A robot's outer arm is a cast trough full of motors and belts. This part closes it from above. Heights are from the trough's underside, x from the elbow axis.

- Trough rim: 56 mm up, half width 55 mm at x -20, tapering to a 49.5 mm round nose about x 275; bevelled rear end at x -63.
- M4 screws come up through the trough at x 218, y ±42.5, and reach 6 mm past the rim.
- Motors inside: 60 mm square to 117 mm high at x 0; 40 mm square to 133 mm at x 79 and to 158 mm at x 133.
- Quill at x 275: a 39 mm collar on it comes down to 149 mm.
- Ball screw nut round the quill: an 89 mm plate on the rim, to 68 mm high with its screw heads; on it the nut's bearing, 72 mm across to 74 mm and 56 mm across to 92 mm; above that the turning nut, 40 mm across to 116 mm, and on that a 36 mm buffer to 149 mm, which stops the collar.
- Connector panel on top, 153 x 64 mm from x -36, underside at 179 mm. Six 5 mm sleeves (x -27, 66, 104; y ±27) carry it on a bracket at 175 mm; its plugs pass below.
- Light, since it swings with the arm.
- 100 a year.

It swings with the arm, so weight counts. A 3 mm ABS shell weighs about a fifth of a 5.5 mm aluminium casting of the same shape: (3 x 1.05) / (5.5 x 2.68). The double-curved form with bosses inside justifies an injection mould, even at 100 a year.

The shell starts 1 mm inside the trough's rim and rises to 179 mm over the motors. From there it slopes to the nose. The flanks lean in so that the part leaves the mould.

Round the quill stands a chimney with a 42 mm bore, open at 154 mm. The 39 mm collar dips 5 mm into it without touching.

The roof is 4 mm thick under the panel, the same as the gap from bracket to panel, so the sleeves take the screws' load and the plastic does not. A 133 x 44 mm opening lets the plugs through. Two inner bosses take heat-set M4 inserts for the screws from below.

The model, in FreeCAD:

```python
"""Cover."""

import math
import FreeCAD as App
import Part
from FreeCAD import Vector

OUTER_LENGTH = 275
DOWN = Vector(0, 0, -1)
CHASSIS_H, CHASSIS_W, NOSE_R = 56, 55, 49.5  # W: half width at the rear
TAIL_X, TAIL_W, HAUNCH_X, TAIL_R = -63, 31, -20, 10
COVER_INSET, COVER_WALL, COVER_TOP, COVER_DRAFT, TAIL_LEAN, TAIL_ROUND = 1, 3, 179, 1.2, 2, 9
CHIMNEY_R, CHIMNEY_TOP, CHIMNEY_WALL, CHIMNEY_BLEND = 23.5, 154, 2.5, [(23.5, 124), (26, 115), (32, 106)]  # blend: radius, z
COVER_ROWS = [(-65, 50, 154, 3, 38, 178), (0, 50, 157, 3, 38, 178), (90, 48, 157, 3, 36, 178), (125, 46, 155, 3, 30, 178), (158, 43, 151, 3, 20, 173),
              (198, 38, 143, 2, 10, 158), (227, 35, 130, 1, 6, 141), (250, 34, 116, 0.4, 5, 125), (OUTER_LENGTH, 33, 107, 0.4, 5, 115)]
COVER_SCREWS = [(218, -42.5), (218, 42.5)]
INSERT_D, INSERT_BOSS_D = 5, 9  # M4 heat-set inserts
USER_X, USER_W, USER_OPENING = (-36, 117), 64, ((-23, 110), 44)
USER_SCREWS = [(x, y) for x in (-27, 66, 104) for y in (-27, 27)]
PANEL_SPACER = (3.2, 5)
BRACKET_X = -36
BRACKET_TOP_W = 62
ROOF_Z = COVER_TOP - 4


def polar(radius, angle, centre=(0, 0)):
    return (centre[0] + radius * math.cos(math.radians(angle)), centre[1] + radius * math.sin(math.radians(angle)))


def span(width, middle=0):
    return (middle - width / 2, middle + width / 2)


def disc(d, z0, z1, spot=(0, 0)):
    return Part.makeCylinder(d / 2, z1 - z0, Vector(*spot, z0))


def taper(d0, d1, z0, z1, spot=(0, 0)):
    return Part.makeCone(d0 / 2, d1 / 2, z1 - z0, Vector(*spot, z0))


def outline(centres, radius, z):
    """A polygon with round corners; centres: those of its corners, counterclockwise."""
    sides = [(a, b, math.degrees(math.atan2(b[1] - a[1], b[0] - a[0])) - 90) for a, b in zip(centres, centres[1:] + centres[:1])]
    edges = []
    for (a, b, angle), (_, _, following) in zip(sides, sides[1:] + sides[:1]):
        turn = (following - angle) % 360
        start, end = Vector(*polar(radius, angle, a), z), Vector(*polar(radius, angle, b), z)
        middle, last = Vector(*polar(radius, angle + turn / 2, b), z), Vector(*polar(radius, angle + turn, b), z)
        edges += [Part.LineSegment(start, end).toShape(), Part.Arc(end, middle, last).toShape()]
    return Part.Wire(edges)


def oblong(xs, ys, z, radius=0):
    x0, x1, y0, y1 = xs[0] + radius, xs[1] - radius, ys[0] + radius, ys[1] - radius
    corners = [(x0, y0), (x1, y0), (x1, y1), (x0, y1)]
    if radius:
        return outline(corners, radius, z)
    return Part.makePolygon([Vector(x, y, z) for x, y in corners + corners[:1]])


def drafted(lower, upper):
    return Part.makeLoft([lower, upper], True, True)


def bezier(points):
    curve = Part.BezierCurve()
    curve.setPoles(points)
    return curve.toShape()


def smooth_rows(rows, count):
    """Rows at even steps of their first size, on curves through the given rows that never overshoot them."""
    rates = [[(v - u) / (b[0] - a[0]) for u, v in zip(a, b)] for a, b in zip(rows, rows[1:])]
    slopes = [rates[0], *([2 * p * q / (p + q) if p * q > 0 else 0 for p, q in zip(a, b)] for a, b in zip(rates, rates[1:])), rates[-1]]
    out = []
    for i in range(count):
        x = rows[0][0] + (rows[-1][0] - rows[0][0]) * i / (count - 1)
        k = max(j for j in range(len(rows) - 1) if rows[j][0] <= x)
        h = rows[k + 1][0] - rows[k][0]
        t = (x - rows[k][0]) / h
        out.append([(1 + 2 * t) * (1 - t) ** 2 * a + t * (1 - t) ** 2 * h * p + t * t * (3 - 2 * t) * b + t * t * (t - 1) * h * q for a, b, p, q in zip(rows[k], rows[k + 1], slopes[k], slopes[k + 1])])
    return out


QUILL = (OUTER_LENGTH, 0)
FLANK_SLOPE = (CHASSIS_W - NOSE_R) / (OUTER_LENGTH - HAUNCH_X)


def cover_half(row, wall):
    """Half a section of the cover, from the seam to the ridge: flank, ledge and crown."""
    x, crease_y, crease_z, step, crown_y, crown_z = row
    half, foot = NOSE_R - COVER_INSET + (OUTER_LENGTH - x) * FLANK_SLOPE - wall, CHASSIS_H - bool(wall)
    crease_y, crease_z, crown_z = crease_y - wall * 0.8, crease_z - wall, crown_z - wall * (1.2 if x > USER_X[1] + 20 else 1)
    ledge_y, ledge_z, tuck = crease_y - step, crease_z + step * 0.7, half - crease_y
    round_off, lean = min(max((crown_y - 5) / 30, 0), 1), 0.65 * (crease_z - foot) * math.tan(math.radians(COVER_DRAFT))
    point = lambda y, z: Vector(x, y, z)
    return [[point(half, foot), point(half - lean, foot + 0.65 * (crease_z - foot)), point(half - lean - 0.2 * tuck - 1, crease_z - 0.6 * tuck - 6 * round_off), point(crease_y, crease_z)],
            [point(crease_y, crease_z), point(ledge_y, ledge_z)],
            [point(ledge_y, ledge_z), point(ledge_y - (ledge_y - crown_y) * (0.3 - 0.2 * round_off), ledge_z + (crown_z - ledge_z) * (0.7 + 0.2 * round_off)),
             point(crown_y + (ledge_y - crown_y) * (0.4 + 0.3 * round_off), crown_z), point(crown_y, crown_z)]]


def cover_tail(wall):
    """Bevels the cover's rear as the chassis is bevelled, leans it in and rounds it over."""
    bevel, foot, top = math.atan2(CHASSIS_W - TAIL_W, HAUNCH_X - TAIL_X), CHASSIS_H - 2, COVER_TOP - wall
    corner_r = TAIL_R + 6 - wall
    inset = COVER_INSET + wall + corner_r
    corner = (TAIL_X + inset, TAIL_W - inset * math.tan(math.pi / 4 - bevel / 2))
    edge = [corner, polar(110, math.degrees(bevel), corner), (2 * OUTER_LENGTH, 2 * CHASSIS_W)]
    centres = [(x, -y) for x, y in edge] + edge[::-1]
    top_r = corner_r - (top - foot) * math.tan(math.radians(TAIL_LEAN))
    tail = drafted(outline(centres, corner_r, foot), outline(centres, top_r, top))
    return tail.makeFillet(TAIL_ROUND - wall, [e for e in tail.Edges if e.CenterOfMass.z > top - 0.001])


def cover_body(wall):
    """The cover's outside, or with a wall the room in it."""
    sections, flip = [], lambda p: Vector(p.x, -p.y, p.z)
    for row in smooth_rows(COVER_ROWS, 18):
        near = cover_half(row, wall)
        far = [[flip(p) for p in curve[::-1]] for curve in near[::-1]]
        sections.append(Part.Wire([bezier(curve) for curve in (*near, [near[-1][-1], far[0][0]], *far, [far[-1][-1], near[0][0]])]))
    top, foot = near[-1][-1], near[0][0]
    axis = [Vector(OUTER_LENGTH, 0, top.z), Vector(OUTER_LENGTH, 0, foot.z)]
    lines = [Part.LineSegment(a, b).toShape() for a, b in ((top, axis[0]), axis, (axis[1], foot))]
    nose = Part.Face(Part.Wire([bezier(curve) for curve in near] + lines))
    body = Part.makeLoft(sections, True, False, False, 8)
    body = body.fuse(nose.revolve(Vector(OUTER_LENGTH, 0, 0), DOWN, 180))

    # one flat face under the body and its nose
    flat = [f for f in body.Faces if abs(f.CenterOfMass.z - foot.z) < 0.001]
    others = [f for f in body.Faces if abs(f.CenterOfMass.z - foot.z) >= 0.001]
    rim = [e for f in flat for e in f.Edges if abs(e.CenterOfMass.x - OUTER_LENGTH) > 1]
    rim.sort(key=lambda e: math.atan2(e.CenterOfMass.y, e.CenterOfMass.x - 100))
    base = Part.Face(Part.Wire(rim))
    if base.normalAt(0, 0).z > 0:
        base.reverse()
    body = Part.Solid(Part.Shell(others + [base]))
    return body.common(cover_tail(wall))


def user_opening(z, inset=0):
    return oblong((USER_OPENING[0][0] + inset, USER_OPENING[0][1] - inset), span(USER_OPENING[1] - 2 * inset), z, 4)


def chimney_blend():
    top, middle, foot = [Vector(OUTER_LENGTH + r, 0, z) for r, z in CHIMNEY_BLEND]
    arc = Part.Arc(top, middle, foot).toShape()
    lines = Part.makePolygon([foot, Vector(*QUILL, foot.z), Vector(*QUILL, top.z), top])
    section = Part.Face(Part.Wire([arc] + lines.Edges))
    return section.revolve(Vector(*QUILL, 0), Vector(0, 0, 1), 360)


def cover_outside():
    skin = cover_body(0)
    skin = skin.fuse(taper(2 * CHIMNEY_R + 1.6, 2 * CHIMNEY_R, 100, CHIMNEY_TOP, QUILL))
    skin = skin.fuse(chimney_blend())
    pad = [oblong((USER_X[0] - rim, USER_X[1] + rim), span(USER_W + 2 * rim), z, 5) for rim, z in ((1.2, ROOF_Z - 2), (1, COVER_TOP))]
    return skin.fuse(drafted(*pad)).removeSplitter()


def cover_room():
    """The inside with its two bosses, the bore of the chimney and the openings under the user panel"""
    foot, bore = CHASSIS_H - 2, 2 * (CHIMNEY_R - CHIMNEY_WALL)
    room = cover_body(COVER_WALL)
    for x, y in COVER_SCREWS:
        ends = [(x, y), (x, y + math.copysign(20, y))]
        boss = drafted(outline(ends, INSERT_BOSS_D / 2, foot), outline(ends, (INSERT_BOSS_D + 1.8) / 2, foot + 80))
        boss = boss.cut(disc(INSERT_D, foot, CHASSIS_H + 6.5, (x, y)))
        boss = boss.cut(taper(INSERT_D, INSERT_D - 1.5, CHASSIS_H + 6.5, foot + 80, (x, y)))
        room = room.cut(boss)
    room = room.fuse(taper(bore + 1.6, bore, 100, CHIMNEY_TOP, QUILL))
    room = room.fuse(drafted(user_opening(ROOF_Z - 3), user_opening(COVER_TOP, 0.15)))
    for spot in USER_SCREWS:
        room = room.fuse(disc(PANEL_SPACER[1], ROOF_Z - 3, COVER_TOP, spot))
    seat = [oblong((BRACKET_X - rim, USER_X[1] + rim), span(BRACKET_TOP_W + rim), z) for rim, z in ((0.8, ROOF_Z - 5), (0.5, ROOF_Z))]
    return room.fuse(drafted(*seat)).removeSplitter()


def make_cover():
    return cover_outside().cut(cover_room()).removeSplitter()


result = make_cover()
Part.show(result)
```
